A pool robot's sealed unit holds so much air that the robot would float. It needs about 0.65 kg of extra mass low inside, shared equally between two sides and made up of eight identical pieces, four stacked on each side. That makes 400,000 a year.

Datum is the unit's vertical axis, at its inside floor. The round wall has a radius of 55 mm. Each stack must be 16 mm high, because a moulded carrier clamps it from above. Two studs per side, 7.3 mm across at the root, stand at X 26.5, Y ±34 (mirrored on the other side). Keep the strip within 15 mm of the Y axis free for switch, socket and wires, and a circle of 22.5 mm radius free for the motor. The space is dry, but moisture may condense.

Four pieces in 16 mm make each one 4 mm thick, and 0.65 kg over eight asks for 81 g apiece. Mild steel reaches that within the room available.

The outline is a disc segment of 54 mm radius, 1 mm clear of the wall, cut off straight at X 16. A bay of 23.25 mm radius goes round the motor. That leaves about 2,600 mm², and 2,600 × 4 × 0.00785 = 81 g.

Two 8 mm holes drop over the studs with room for the scatter of the moulding. At least 6 mm of steel stays round them, more than the thickness, so they can be pierced in the same stroke that blanks the outline. The corners have a 4 mm radius.

The plate is symmetrical about X and flat, so one part serves both sides. Tumbling takes off the burrs, and zinc plating guards against condensation.

The part in OpenSCAD (millimetres):

```openscad
// Ballast plate. One plate of the stack at +X. The sealed unit holds a litre of air; the steel trims the robot to 4 N under water.

$fn = 192;

BALLAST_T = 4;
BALLAST_R = 54;
BALLAST_X = 16;
BALLAST_HOLE = 8;
STUDS = [for (y = [34, -34]) [26.5, y]];
MOTOR_RING_D = 44.5;

module plan() {
    difference() {
        // round the four corners on the straight edges
        offset(r = BALLAST_T) offset(delta = -BALLAST_T)
            difference() {
                intersection() {
                    circle(r = BALLAST_R);
                    translate([BALLAST_X, -BALLAST_R])
                        square([BALLAST_R, 2 * BALLAST_R]);
                }
                circle(r = MOTOR_RING_D / 2 + 1);
            }
        for (p = STUDS)
            translate(p) circle(d = BALLAST_HOLE);
    }
}

linear_extrude(height = BALLAST_T) plan();
```
